Output gear of a small bevel differential, one for each wheel shaft; 200,000 a year.

- Datum: the point where the shaft and planet axes cross at 90 degrees; z runs out along the shaft; mm.
- Planets: two, polyamide, 10 teeth, module 1, shift +0.25, with a face about 3 wide. The planet turns 1.6 times for each turn of this gear.
- Shaft: steel, knurled from z = 4.1 to 8.6, 4.3 mean diameter, with a 6 mm head whose outer face is at z = 4.1. The gear goes on from the other end and must not slip.
- Housing: thrust floor at z = 9.2, walls 9.0 from the axis where closest.
- Torque: 0.09 N m with the motor stalled.
- Greased, enclosed; turns slowly against the housing, and only in bends.

The planet's 10 teeth and the 1.6 ratio call for 16 teeth here, with a shift of −0.25 to match. At stall each planet pushes with about 0.09 / (2 × 0.0067) = 7 N, which a moulded tooth can carry. Acetal suits it: it slides well on the polyamide planets and housing, and straight bevel teeth leave the mould along the axis.

The 4.22 mm bore presses onto the 4.3 mm knurl over 4.1 mm of length, between its lead-in and the well at the other end, and the knurl's crests bite in to carry the torque. The shaft's head stops the gear on one side and the housing's floor on the other, so the press needn't hold it endways.

An 8 mm hub backs the teeth and ends at z = 9.1, with 0.1 mm of play to the floor. A well 0.6 mm deep in that end leaves a ring for the thrust and hides the gate's stub below it.

The part in CadQuery (millimetres):

```python
"""Side gear."""

from math import acos, atan2, cos, degrees, hypot, pi, radians, sin, tan
import cadquery as cq


def polar(radius, angle):
    return radius * cos(radians(angle)), radius * sin(radians(angle))


DRAFT = 0.75  # degrees
SLOPE = tan(radians(DRAFT))
LEAD_IN = 0.3
MODULE = 0.5
PRESSURE_ANGLE = 20
BACKLASH = 0.05  # off each tooth at module 0.5; it grows with the module, to 0.1 here
GATE_WELL_H = 0.6
BEVEL_MODULE, SIDE_TEETH, PLANET_TEETH, BEVEL_SHIFT, BEVEL_FACE = 1, 16, 10, 0.25, 3
SIDE_FRONT, SIDE_BACK, SIDE_HUB_D, SIDE_BORE = 4.1, 6.5, 8, 4.22
SIDE_WELL_D = 6.4
CUP_Z = 9.2
THRUST_PLAY = 0.1  # behind each bevel gear


def turned(*points):
    """The solid of revolution about z of a polygon of (radius, z)."""
    return cq.Workplane("XZ").polyline(points).close().revolve(360, (0, 0), (0, 1))


def half_tooth(radius, teeth, module, shift=0.0):
    """Half the angle that an involute tooth takes at that radius, in degrees."""
    pitch, pressure = teeth * module / 2, radians(PRESSURE_ANGLE)
    here = acos(min(pitch * cos(pressure) / radius, 1))
    thickness = module * (pi / 2 + 2 * shift * tan(pressure)) - BACKLASH * module / MODULE
    return degrees(thickness / (2 * pitch) + tan(pressure) - pressure - tan(here) + here)


def tooth_flank(teeth, module, shift=0.0):
    """A flank from root to tip as (radius, half angle); it is radial under the base circle."""
    pitch = teeth * module / 2
    root, tip = pitch + (shift - 1.25) * module, pitch + (shift + 1) * module
    start = pitch * cos(radians(PRESSURE_ANGLE))
    radii = [root, start, (start + tip) / 2, tip]
    return [(r, half_tooth(r, teeth, module, shift)) for r in radii]


def toothed(teeth, flank, z):
    """A gear's outline at height z, with a tooth on +x."""
    pitch = 360 / teeth
    (root, foot), (tip, _) = flank[0], flank[-1]
    outline = cq.Workplane("XY", origin=(0, 0, z)).moveTo(*polar(root, -foot))
    for k in range(teeth):
        rise, fall = ([polar(r, k * pitch + side * angle) for r, angle in flank] for side in (-1, 1))
        outline = (
            outline.lineTo(*rise[1])
            .threePointArc(rise[2], rise[3])
            .threePointArc(polar(tip, k * pitch), fall[3])
            .threePointArc(fall[2], fall[1])
            .lineTo(*fall[0])
            .threePointArc(polar(root, (k + 0.5) * pitch), polar(root, (k + 1) * pitch - foot))
        )
    return outline.close().val()


def back_cone(teeth, mates, addendum):
    """(radius, z) on a bevel gear's back cone, so far outside its pitch circle; the apex is the origin."""
    cone = atan2(teeth, mates)
    return teeth * BEVEL_MODULE / 2 + addendum * cos(cone), mates * BEVEL_MODULE / 2 - addendum * sin(cone)


def bevel(teeth, mates, shift, front, back):
    """A straight bevel gear between the planes z = front and z = back."""
    cone = atan2(teeth, mates)
    virtual = teeth / cos(cone)
    heel = [
        (*back_cone(teeth, mates, r - virtual * BEVEL_MODULE / 2), angle / cos(cone))
        for r, angle in tooth_flank(virtual, BEVEL_MODULE, shift)
    ]
    sections = [toothed(teeth, [(r * z / h, angle) for r, h, angle in heel], z) for z in (front / 2, back + 1)]
    toe = 1 - BEVEL_FACE / (hypot(teeth, mates) * BEVEL_MODULE / 2)
    r, h = back_cone(teeth, mates, 1.5 * BEVEL_MODULE)
    blank = turned(
        (0, front),
        (toe * r - (front - toe * h) / tan(cone), front),
        (toe * r, toe * h),
        (r, h),
        (r - (back - h) / tan(cone), back),
        (0, back),
    )
    return cq.Workplane(obj=cq.Solid.makeLoft(sections, True)).intersect(blank)


end = CUP_Z - THRUST_PLAY
well_floor = end - GATE_WELL_H

hub = turned(
    (0, SIDE_BACK),
    (SIDE_HUB_D / 2, SIDE_BACK),
    (SIDE_HUB_D / 2 - SLOPE * (end - SIDE_BACK), end),
    (0, end),
)

# the bore, with its lead-in at the front and the gate well at the back
bore = turned(
    (0, SIDE_FRONT),
    (SIDE_BORE / 2 + LEAD_IN, SIDE_FRONT),
    (SIDE_BORE / 2, SIDE_FRONT + LEAD_IN),
    (SIDE_BORE / 2, well_floor),
    (SIDE_WELL_D / 2 - SLOPE * GATE_WELL_H, well_floor),
    (SIDE_WELL_D / 2, end),
    (0, end),
)

result = bevel(SIDE_TEETH, PLANET_TEETH, -BEVEL_SHIFT, SIDE_FRONT, SIDE_BACK).union(hub).cut(bore)
```
